This arm joins shoulder and elbow of a welding robot, on parallel axes 606 mm apart. Datum is the shoulder reducer's output face: 136 mm across, six M14 threads at (±42.5, 0) and (±40, ±28). The elbow reducer's face lies 12 mm further outboard: 100 mm across, six M10 at (±32.5, 0) and (±30, ±21). Each face has a 6 mm grease way at (0, -38), to be reached and sealed through the arm. A 6 mm gauge pin sets each joint's zero, at 115 mm radius on the shoulder and 102 mm on the elbow. A live feeder sweeps past 6 mm outboard of the datum, 124 to 358 mm from the elbow axis; its louvres, from 150 mm, stand 9 mm outboard. The arm swings 90° back and 155° forward from upright, between sleeved 18 mm stop pins at 119 mm radius, 67° below forward and 226° round over the top; their tips end 14 mm inboard. A runaway bends such a pin at 826 N m, at its socket's mouth, 36 mm from the middle of the arm's contact. The elbow's 16 mm stops, at 98 mm radius and 8 mm inboard, finish at 258° and 290°. Peak torques are 1,800 and 612 N m. A 17 mm harness and an 18 mm welding cable follow the arm. We need 2,000 a year; work over 700 mm goes on a router.

At peak torque the arm presses on the shoulder stop with 1,800 / 0.119 = 15 kN. A runaway hits harder, until the pin bends at 826 / 0.036 = 23 kN, so I want a casting that yields before it cracks: ductile iron, sand cast. Between the ends the arm is a closed box with 8 mm walls, about 130 mm wide at the waist. There 1,800 N m gives roughly 20 MPa, and a runaway's 23 kN x 0.119 m = 2,700 N m roughly 30, so strength isn't the limit.

The inner face bows up to 25 mm outboard of the datum to pass the feeder; the gap is least, about 6 mm, at the top of its sweep. A scooped recess at each end takes the bolt heads, over floors 20 and 16 mm thick. Both recesses open into the hollow, which gives the sand a way out.

Cast lugs on the inner face meet the stops 4 to 5° past the travel. Both reducer seats face the same way, so they can be bored in one set-up, but not on the router. The arm is 774 mm long, and a router is too limber and too fast to bore H7 seats in ductile iron. This work must go to a machining centre with at least 800 mm of travel. Pads with M5 threads hold the clamps for harness and cable.

CAD program (CadQuery, mm):

```python
"""Lower arm, upright. The origin is on the shoulder axis; x points forward, z to the elbow and -y outboard.

The brief's datum, the shoulder reducer's output face, lies at y = -98. That reducer's bolts and grease way are turned
18 degrees from forward toward the elbow, as its output face turns with the arm.
"""

import math
import cadquery as cq

CENTRE = (0, 0)
LEAD_IN = 0.5


def polar(radius, angle, centre=CENTRE):
    return centre[0] + radius * math.cos(math.radians(angle)), centre[1] + radius * math.sin(math.radians(angle))


def ring(d, count, start=0.0, centre=CENTRE):
    return [polar(d / 2, start + 360 * k / count, centre) for k in range(count)]


def grid(width, height, centre=CENTRE):
    return [(centre[0] + a * width / 2, centre[1] + b * height / 2) for a, b in ((-1, -1), (1, -1), (1, 1), (-1, 1))]


def oblong(width, height, radius, centre=CENTRE):
    return [(*corner, radius) for corner in grid(width, height, centre)]


def swung(points, angle, centre=CENTRE):
    return [(*polar(math.hypot(x, y), angle + math.degrees(math.atan2(y, x)), centre), *rest) for x, y, *rest in points]


def on_y(y, out, points=(CENTRE,)):
    return [cq.Location(cq.Plane(origin=(x, y, z), xDir=(1, 0, 0), normal=(0, out, 0))) for x, z in points]


def rim(base, corners, inset=0.0):
    """A closed line on the workplane base through corners (x, y, radius), anticlockwise, moved inward by inset."""
    points, turns = [cq.Vector(c[0], c[1]) for c in corners], []
    for k, corner in enumerate(corners):
        a, b = (points[k] - points[k - 1]).normalized(), (points[(k + 1) % len(points)] - points[k]).normalized()
        angle = math.atan2(a.cross(b).z, a.dot(b))
        inward = cq.Vector(-a.y - b.y, a.x + b.x).normalized()
        tip = points[k] + inward * (inset / math.cos(angle / 2))
        radius = max(corner[2] - math.copysign(1, angle) * inset, 1) if len(corner) > 2 else 0
        run, rise = radius * abs(math.tan(angle / 2)), math.copysign(radius / math.cos(angle / 2) - radius, angle)
        turns.append((tip - a * run, tip + inward * rise, tip + b * run))
    line = base.moveTo(turns[-1][2].x, turns[-1][2].y)
    for k, (start, middle, end) in enumerate(turns):
        if (start - turns[k - 1][2]).Length > 1e-6:
            line = line.lineTo(start.x, start.y)
        if (end - start).Length > 1e-6:
            line = line.threePointArc((middle.x, middle.y), (end.x, end.y))
    return line.close()


def stack(corners, levels):
    """An outline on XZ lofted through levels (height, inset)."""
    wires = [rim(cq.Workplane("XZ", origin=(0, -height, 0)), corners, inset).val() for height, inset in levels]
    return cq.Workplane(obj=cq.Solid.makeLoft(wires, True))


class Holes:
    """Like holes. kind: drilled, reamed, milled (flat floor), bored (a fit, with a lead-in), tapped (blind) or threaded (through)."""

    def __init__(self, places, d, depth, kind="drilled", above=0):
        self.places = places
        self.d = d
        self.depth = depth
        self.kind = kind
        self.above = above  # metal that is cleared over the mouth


PITCH = {3: 0.5, 4: 0.7, 5: 0.8, 6: 1, 8: 1.25, 10: 1.5, 12: 1.5, 14: 2, 42: 3}
TAP_DRILL = {3: 2.5, 4: 3.3, 5: 4.2, 6: 5, 8: 6.8, 10: 8.5, 12: 10.5, 14: 12}
TAP_RUN_OUT = 2.5  # pitches of drilled hole under a blind thread


def bore_out(body, cuts):
    """Takes the holes out of the body."""
    for holes in cuts.values():
        r, depth, top = holes.d / 2, holes.depth, holes.above
        wall = [(r, -depth), (r, top)]
        if holes.kind == "tapped":
            core = TAP_DRILL[holes.d] / 2
            wall = [(core, -depth - TAP_RUN_OUT * PITCH[holes.d]), (core, -depth)] + wall
        if holes.kind == "bored":
            wall = [(r, -depth), (r, -LEAD_IN), (r + LEAD_IN + 0.5, 0.5)]
        section = [(0, wall[0][1]), *wall, (0, wall[-1][1])]
        tool = cq.Workplane("XZ").polyline(section).close().revolve(360, (0, 0, 0), (0, 1, 0)).val()
        body = body.cut(cq.Workplane().newObject([tool.moved(place) for place in holes.places]))
    return body


def pear(big, small, distance):
    """The outline round two circles, the small one along +x."""
    slope = math.asin((big - small) / distance)
    rear, front = big * (1 + math.sin(slope)) / math.cos(slope), small * (1 - math.sin(slope)) / math.cos(slope)
    return [(-big, -rear, big), (distance + small, -front, small), (distance + small, front, small), (-big, rear, big)]


ARM_LENGTH = 606
ARM_TOP = (0, ARM_LENGTH)


class Cycloidal:
    def __init__(self, carrier, height, bolts):
        self.carrier = carrier
        self.height = height  # case seat to output face
        self.bolts = bolts


RV80 = Cycloidal(136, 45, grid(80, 56) + ring(85, 2))
RV25 = Cycloidal(100, 40, grid(60, 42) + ring(65, 2))
GREASE_PORT = (0, -38)
ZERO_PIN = 6
O_RING_SEAT = 1.9
PORT_RING = 12
WELD_BUNDLE = 18
SLEEVE = 17
SADDLE_SCREW = 13


def saddle_screws(centre, heading, bundle):
    return ring(bundle + 2 * SADDLE_SCREW, 2, heading + 90, centre)


SEAT_2 = -53
LUG_2_RADII, LUG_2_ANGLE, LUG_2_HALF, ZERO_2 = (111, 134), 112, 15.5, (115, 96)  # the lower arm's lug; radius of its zero hole, and angle of the mating hole on the turntable
ARM_ROWS = [(0, -98, 98, -87, -125, 10), (30, -98, 93, -87, -127, 12), (60, -99, 81, -88, -132, 15), (130, -100, 55, -97, -151, 18),
            (210, -100, 40, -115, -170, 15), (300, -97, 34, -123, -178, 14), (400, -91, 40, -121, -173, 14),
            (480, -83, 52, -114, -155, 15), (550, -76, 65, -102, -139, 12), (ARM_LENGTH, -70, 70, -98, -135, 8)]
ARM_WALL, ARM_HOLLOW = 8, (92, 540)
ARM_SEAT_2, SEAT_3, CARRIER_2_TURN = SEAT_2 - RV80.height, -70, 18
ARM_SEAT_3 = SEAT_3 - RV25.height
SCOOP_STOCK = 1.5  # of the scoops' cast floors over the bolt seats
SCOOP_2, SCOOP_2_FLOOR = swung(pear(88, 40, 128), 100), ARM_SEAT_2 - 20
SCOOP_3, SCOOP_3_FLOOR = swung(pear(62, 36, 120), -100, ARM_TOP), ARM_SEAT_3 - 16
ARM_SADDLES = [((-24, 138), 98, -134), ((-20, 482), 84, -133)]  # place, heading, pad
WELD_SADDLES = [((-28, 195), 92, -189), ((-26, 397), 88, -190)]
LUG_2_FACE, LUG_3, LUG_3_FACE = -72, (7, 504), -78
LUG_2 = [(*polar(LUG_2_RADII[k], LUG_2_ANGLE + side * LUG_2_HALF), 3) for k, side in ((0, -1), (1, -1), (1, 1), (0, 1))]
ARM_CUTS = {
    "shoulder seat": Holes(on_y(ARM_ROWS[0][3] - 3, 1), RV80.carrier, ARM_ROWS[0][3] - 3 - ARM_SEAT_2, "bored"),
    "shoulder relief": Holes(on_y(ARM_ROWS[0][3] - 3, 1), RV80.carrier + 8, 0, "milled", 4),
    "elbow seat": Holes(on_y(ARM_ROWS[-1][3] - 5, 1, [ARM_TOP]), RV25.carrier, ARM_ROWS[-1][3] - 5 - ARM_SEAT_3, "bored"),
    "elbow relief": Holes(on_y(ARM_ROWS[-1][3] - 5, 1, [ARM_TOP]), RV25.carrier + 8, 0, "milled", 6),
    "shoulder bolt seats": Holes(on_y(SCOOP_2_FLOOR, -1), 130, 0, "milled", 2),
    "elbow bolt seats": Holes(on_y(SCOOP_3_FLOOR, -1, [ARM_TOP]), 98, 0, "milled", 2),
    "shoulder bolts": Holes(on_y(SCOOP_2_FLOOR, -1, swung(RV80.bolts, CARRIER_2_TURN)), 15, 21),
    "elbow bolts": Holes(on_y(SCOOP_3_FLOOR, -1, swung(RV25.bolts, 0, ARM_TOP)), 11, 17),
    "shoulder grease port": Holes(on_y(SCOOP_2_FLOOR, -1, swung([GREASE_PORT], CARRIER_2_TURN)), 10, 20, "threaded"),
    "elbow grease port": Holes(on_y(SCOOP_3_FLOOR, -1, swung([GREASE_PORT], 0, ARM_TOP)), 10, 16, "threaded"),
    "shoulder O-ring seat": Holes(on_y(ARM_SEAT_2, 1, swung([GREASE_PORT], CARRIER_2_TURN)), PORT_RING + 5, O_RING_SEAT, "milled"),
    "elbow O-ring seat": Holes(on_y(ARM_SEAT_3, 1, swung([GREASE_PORT], 0, ARM_TOP)), PORT_RING + 5, O_RING_SEAT, "milled"),
    "shoulder zero hole": Holes(on_y(LUG_2_FACE, 1, [polar(ZERO_2[0], LUG_2_ANGLE)]), ZERO_PIN, 10, "reamed"),
    "elbow zero hole": Holes(on_y(LUG_3_FACE, 1, [LUG_3]), ZERO_PIN, 10, "reamed"),
    **{f"{end} saddle screws": Holes(on_y(y, -1, saddle_screws(at, way, SLEEVE)), 5, 10, "tapped") for end, (at, way, y) in zip(("shoulder", "elbow"), ARM_SADDLES)},
    **{f"{end} clamp screws": Holes(on_y(y, -1, saddle_screws(at, way, WELD_BUNDLE)), 5, 20, "threaded") for end, (at, way, y) in zip(("shoulder", "elbow"), WELD_SADDLES)},
}


def arm_row(z):
    """The lower arm's sizes at a height, on smooth curves through its rows."""
    rates = [[(q - p) / (b[0] - a[0]) for p, q in zip(a, b)] for a, b in zip(ARM_ROWS, ARM_ROWS[1:])]
    slopes = [[0] * 6, *([2 * p * q / (p + q) if p * q > 0 else 0 for p, q in zip(a, b)] for a, b in zip(rates, rates[1:])), [0] * 6]
    k = max(i for i, row in enumerate(ARM_ROWS[:-1]) if row[0] <= z)
    step = ARM_ROWS[k + 1][0] - ARM_ROWS[k][0]
    t = (z - ARM_ROWS[k][0]) / step
    return [a + (b - a) * t * t * (3 - 2 * t) + step * t * (1 - t) * (p * (1 - t) - q * t) for a, b, p, q in zip(ARM_ROWS[k], ARM_ROWS[k + 1], slopes[k], slopes[k + 1])][1:]


def arm_section(z, wall=0):
    rear, front, inner, outer, crown = arm_row(z)
    half, peak = (front - rear) / 2 - 2, crown / 0.6
    corners = [(rear + 2, outer, 10), ((rear + front) / 2, outer - peak, 0.75 * half * half / peak), (front - 2, outer, 10), (front, inner, 10), (rear, inner, 10)]
    return rim(cq.Workplane("XY", origin=(0, 0, z)), corners, wall).val()


def arm_outside():
    body = cq.Workplane(obj=cq.Solid.makeLoft([arm_section(ARM_LENGTH * k / 24) for k in range(25)]))
    for z, way in ((0, 1), (ARM_LENGTH, -1)):
        front_side = cq.Solid.makeBox(200, 400, 2, cq.Vector(0, -300, z - 1))
        half = cq.Face.makeFromWires(arm_section(z)).intersect(front_side).Faces()
        body = body.union(cq.Workplane("XY", origin=(0, 0, z)).newObject(half).revolve(180, (0, 0, 0), (0, way, 0)))
    for lug, face in ((LUG_2, LUG_2_FACE), (oblong(22, 22, 3, LUG_3), LUG_3_FACE)):
        body = body.union(stack(lug, [(-face, 0), (116, -1)]))
    for at, way, y in WELD_SADDLES:
        body = body.union(stack(swung(oblong(18, 62, 6), way, at), [(-y - 17, -2), (-y, 0)]))
    return body


def arm_room():
    low, high = ARM_HOLLOW
    room = cq.Workplane(obj=cq.Solid.makeLoft([arm_section(low + (high - low) * k / 16, ARM_WALL) for k in range(17)]))
    for scoop, floor in ((SCOOP_2, SCOOP_2_FLOOR), (SCOOP_3, SCOOP_3_FLOOR)):
        room = room.union(stack(scoop, [(SCOOP_STOCK - floor, 2), (200, -2)]).faces(">Y").edges().fillet(4))
    for at, way, y in ARM_SADDLES:
        room = room.cut(rim(cq.Workplane("XZ", origin=(0, -95, 0)), swung(oblong(16, 72, 6), way, at)).extrude(-y - 95))
    return room


arm = arm_outside().cut(arm_room())
result = bore_out(arm, ARM_CUTS)
```
